- Closes the left of a benchtop chemistry cabinet and carries the left ends of three stepped shelves.
- Datum, mm: x from the cabinet's middle, y rearward from the lowest shelf's wall, z from the bench. Neighbours end at x = −256.
- M4 threads in neighbours (y/z): shelves 14/254, 14/379, −30/479, −30/509, −74/609, −74/639; base 166/223, 224/223; partition 154/260, 154/460, 154/660.
- Shelf fronts y = −70, −114, −158; undersides z = 399, 529, 659.
- Unions at z = 244: M8 at y = 35, 53, 71, 89; M20 at y = 115.
- Rear cover against y = 248: M4 at x = −244, z = 310, 485, 660.
- Feet: M4 at x = −243, y = 10, 232, under a pillar at z = 7.
- Cap on z = 685: screw at x = −230, y = 204; rest at −242, −45.
- Valve access: 100 × 350 about y = 83, z = 458, with a removable cover.
- Load 70 N; solvent drips; mains inside, so earthed. 300 a year.

Nearly every interface is a hole in one plane, so this is a laser-cut sheet of 2 mm 5052, folded and powder coated.

- A foot flange, a rear flange and two top tabs fold inward. They meet the feet, rear cover and cap without separate brackets.
- The front edge follows the shelves, flaring 49 mm forward over the 70 mm below the lowest one.
- The access opening is 106 × 356 mm with R8 corners. In front of it 33 mm of sheet remains at the narrowest: 70 N on 33 × 2 mm is about 1 MPa. The shelves hang forward of this strip, so it also bends: with all 70 N at the top shelf's front, 172 mm from the strip's middle, and no help from the sheet behind the opening, that adds 70 × 172 / (2 × 33² / 6) = 33 MPa. The sheet yields at about 160 MPa, so strength doesn't set the thickness.
- Holes for clinch nuts take the screws of the rear cover and the access cover, because 2 mm of aluminium is too thin for a lasting M4 thread.
- Powder would insulate the panel. A 4 mm hole at y = 222, z = 310 takes an earth stud in bare metal.

The part in build123d (millimetres):

```python
"""Left side."""

import math
from functools import cache
from build123d import *

UP = (0, 0, 1)
DOWN = (0, 0, -1)
RIGHT = (1, 0, 0)
LEFT = (-1, 0, 0)
BACK = (0, 1, 0)
BOTH = (-1, 1)
SHEET, BEND_R, RELIEF = 2, 2, 2
BEND = SHEET + BEND_R
CLEAR = {3: 3.4, 4: 4.5, 5: 5.5, 8: 8.3, 12: 12.3, 20: 20.3}
CLINCH_HOLE = {3: 4.2, 4: 5.4}
HALF = 258
PILLAR_Y = -8
FOOT_H = 5
INNER = HALF - SHEET
REAR = 250
BASE_Z, APRON_T, TOP_Z = 209, 12, 685
DECK_Z = BASE_Z + SHEET
WALL_Z = DECK_Z + APRON_T + 1
FLANGE, FLANGE_HOLE = 24, 14
FOOT_X, FOOT_YS = 243, (10, 232)
BASE_BOLT_YS = (166, 224)
SERVICE_YS = {-1: {"exhaust": 35, "bottle gas": 53, "base": 71, "solvent": 89}, 1: {"relief": 35, "vent": 53, "wash A": 71, "wash B": 89, "prime": 107, "waste": 125}}
UNION_Z, FILTER_Y = 244, 115
SIDE_EARTH = (222, 310)
HATCH_AT = (83, 458)
HATCH_OPENING = (106, 356)
HATCH_BOLT_SPAN = (80, 374)
COVER_BOLT_ZS = (310, 485, 660)
TABS, CAP_REST, CAP_REAR_BOLT, CAP_FRONT_BOLT = (((-60, -30), 30), ((176, 238), 38)), (242, -45), (230, 204), (153, -146)
CHEEK, FLARE_H, FLARE_REACH = 3, 70, 52
SHELF_Z = 399
TIER_RISE = 130
TIER_STEP = 44
SHELF_DEPTH = 70
FASCIA_H = 26
SLOPE = SHELF_DEPTH - TIER_STEP
TIER_BOLT_ZS = [(-20, -145), (-20, -50), (-20, -50)]
PLATE_Y = 140
PLATE_BOLT_ZS = (260, 460, 660)


def corners(width, depth):
    return [(s * width / 2, t * depth / 2) for s in BOTH for t in BOTH]


def fold(plane, line, radii=(), thickness=SHEET):
    """The section of bent sheet: line is one face of it, with sharp corners, and the sheet lies to its left."""
    near = [Vector(p) for p in line]
    lefts = [(b - a).normalized().rotate(Axis.Z, 90) for a, b in zip(near, near[1:])]
    far = [p + thickness * (m + n) / (1 + m.dot(n)) for p, m, n in zip(near, lefts[:1] + lefts, lefts + lefts[-1:])]
    with BuildSketch(plane) as section:
        Polygon(*near, *far[::-1], align=None)
        for k, radius in enumerate(radii or [BEND_R] * (len(near) - 2), 1):
            inside, outside = (far[k], near[k]) if lefts[k - 1].cross(lefts[k]).Z > 0 else (near[k], far[k])
            fillet(section.vertices().sort_by_distance(inside)[0], radius)
            fillet(section.vertices().sort_by_distance(outside)[0], radius + thickness)
    return section.sketch


def flange(start, end, out, up, leg):
    """A square flange whose outer corner runs from start to end, on a plate that ends one bend short of it, toward out."""
    with BuildPart() as piece:
        section = fold(Plane(start, x_dir=out, z_dir=Vector(out).cross(Vector(up))), [(-BEND - 1, 0), (0, 0), (0, leg)])
        extrude(section, amount=math.dist(start, end), dir=Vector(end) - Vector(start))
    return piece.part


def holes(plane, points, diameter, depth=SHEET):
    """Round holes that go down from plane."""
    with BuildPart() as tool:
        with BuildSketch(plane):
            with Locations(*points):
                Circle(diameter / 2)
        extrude(amount=-depth)
    return tool.part


def level(z):
    return Plane.XY.offset(z)


def facing_front(y):
    """Sketches on it read (x, z)."""
    return Plane.XZ.offset(-y)


def facing_right(x):
    """Sketches on it read (y, z)."""
    return Plane.YZ.offset(x)


TIERS = [Location((0, -k * TIER_STEP, SHELF_Z + k * TIER_RISE)) for k in range(3)]
TIER_BOLTS = [(tier.position.Y + FLANGE_HOLE, tier.position.Z + z) for tier, zs in zip(TIERS, TIER_BOLT_ZS) for z in zs]
BASE_BOLTS = [(y, BASE_Z + FLANGE_HOLE) for y in BASE_BOLT_YS]
PLATE_BOLTS = [(PLATE_Y + FLANGE_HOLE, z) for z in PLATE_BOLT_ZS]
COVER_BOLTS = [(s * (HALF - FLANGE_HOLE), z) for s in BOTH for z in COVER_BOLT_ZS]
CAP_REAR_BOLTS, CAP_FRONT_BOLTS, CAP_RESTS = [[(s * x, y) for s in BOTH] for x, y in (CAP_REAR_BOLT, CAP_FRONT_BOLT, CAP_REST)]


def around(centre, points):
    return [(centre[0] + x, centre[1] + y) for x, y in points]


HATCH_BOLTS = around(HATCH_AT, corners(*HATCH_BOLT_SPAN))


@cache
def side_blank():
    """What both sides share, drawn on the right."""
    bottom, top, rear = FOOT_H + BEND, TOP_Z - BEND, REAR - SHEET - BEND
    with BuildPart() as side:
        with BuildSketch(facing_right(INNER)):
            with BuildLine():
                edge = Polyline((rear, top), (rear, bottom), (PILLAR_Y, bottom), (PILLAR_Y, WALL_Z - 1), (-CHEEK, WALL_Z + 4), (-CHEEK, SHELF_Z - FLARE_H))
                for tier in TIERS:
                    y, z = tier.position.Y, tier.position.Z
                    flare = TangentArc((y - CHEEK, z - FLARE_H), (y - FLARE_REACH, z), tangent=(0, 1))
                    above = [(y - SHELF_DEPTH, z + FASCIA_H + SHEET + CHEEK), (y - TIER_STEP - CHEEK, z + FASCIA_H + SHEET + SLOPE), (y - TIER_STEP - CHEEK, z + TIER_RISE - FLARE_H)]
                    Polyline(flare @ 1, (y - SHELF_DEPTH, z), *(above if tier is not TIERS[-1] else [(y - SHELF_DEPTH, top), edge @ 0]))
            make_face()
            for points, d in ((TIER_BOLTS + BASE_BOLTS + PLATE_BOLTS, CLEAR[4]), (HATCH_BOLTS, CLINCH_HOLE[4]), ([SIDE_EARTH], 4)):
                with Locations(*points):
                    Circle(d / 2, mode=Mode.SUBTRACT)
            with Locations(HATCH_AT):
                RectangleRounded(*HATCH_OPENING, 8, mode=Mode.SUBTRACT)
        extrude(amount=SHEET, dir=RIGHT)
        add(flange((HALF, PILLAR_Y + BEND, FOOT_H), (HALF, rear - RELIEF, FOOT_H), DOWN, LEFT, FLANGE + 2))
        add(flange((HALF, REAR - SHEET, bottom + RELIEF), (HALF, REAR - SHEET, top - RELIEF), BACK, LEFT, FLANGE))
        for ys, leg in TABS:
            add(flange(*[(HALF, y, TOP_Z) for y in ys], UP, LEFT, leg))
        add(holes(level(FOOT_H + SHEET), [(FOOT_X, y) for y in FOOT_YS], CLEAR[4]), mode=Mode.SUBTRACT)
        add(holes(level(TOP_Z), CAP_REAR_BOLTS[1:], CLEAR[4]), mode=Mode.SUBTRACT)
        add(holes(facing_front(REAR - BEND), COVER_BOLTS[3:], CLINCH_HOLE[4]), mode=Mode.SUBTRACT)
    return side.part


def union_holes(side):
    return holes(facing_right(max(side * HALF, side * INNER)), [(y, UNION_Z) for y in SERVICE_YS[side].values()], CLEAR[8])


@cache
def make_left_side():
    with BuildPart() as side:
        add(mirror(side_blank(), Plane.YZ, mode=Mode.PRIVATE))
        add([union_holes(-1), holes(facing_right(-INNER), [(FILTER_Y, UNION_Z)], CLEAR[20])], mode=Mode.SUBTRACT)
    return side.part


result = make_left_side()
```
